Each foot of a toy robot shows a red strip that should glitter like a lamp glass, though no lamp stands behind it.

Requirements, measured from the middle of the strip:

- It sits on a flat, upright ABS face with a 2.0 mm wall. Two through holes of 2.1 mm lie at x = ±11.4 mm, on the strip's long axis.
- The free flat of that face isn't centred on the strip: it reaches 14.4 mm toward the other foot and 16.2 mm away from it, 3.4 mm up and 4.5 mm down. Beyond both ends and the top, the edge is rounded to 0.8 mm.
- Light falls on it only from the front, so the sparkle must come from its own surface.
- It is on the toes, where it meets furniture and fingers. It must not be possible to pick it off.
- Quantity: 200,000 a year, two for each toy.

With no lamp behind, the strip has to break up room light. I choose red polystyrene: it moulds with a bright surface, is cheap and takes solvent cement.

The strip is 29.0 × 5.2 mm and 1.5 mm thick, which leaves 0.8 mm of the flat free above it, 1.9 mm below it and 1.7 mm at its outer end. Its inner end reaches 0.1 mm over the start of the rounded edge; the gap under it there is less than 0.01 mm, so the strip still lies flat. Twelve V-grooves run across the front at a pitch of 2.23 mm. Each is 0.45 mm deep, so 1.05 mm of material stays under it, and their sloping sides catch light at different angles. They are open toward the front, so the mould needs no slide.

Two 2.0 mm pegs stand on the back at ±11.4 mm. At 2.6 mm long they pass right through the 2.0 mm wall, so cement holds them along its whole depth and the strip can't be slid or levered off easily.

The part in FreeCAD (millimetres):

```python
"""Foot lens. It lies on its back on z = 0, with its middle at the origin; on the toy z points forward and y up."""

import FreeCAD as App
import Part
from FreeCAD import Vector

PEG = 2.0  # locating pegs
LENS_SIZE = (29.0, 5.2, 1.5)
LENS_FLUTES = 13
LENS_PEG = 11.4

long, high, thick = LENS_SIZE
pitch = long / LENS_FLUTES
lens = Part.makeBox(long, high, thick, Vector(-long / 2, -high / 2, 0))

flutes = [(k + 1) * pitch - long / 2 for k in range(LENS_FLUTES - 1)]
grooves = []
for x in flutes:
    points = [
        Vector(x - 0.7, -high, thick + 0.1),
        Vector(x, -high, thick - 0.45),
        Vector(x + 0.7, -high, thick + 0.1),
    ]
    profile = Part.Face(Part.makePolygon([*points, points[0]]))
    grooves.append(profile.extrude(Vector(0, 2 * high, 0)))
lens = lens.cut(grooves)

pegs = [Part.makeCylinder(PEG / 2, 2.6, Vector(x, 0, -2.6)) for x in (LENS_PEG, -LENS_PEG)]
lens = lens.multiFuse(pegs).removeSplitter()

result = lens
Part.show(result)
```
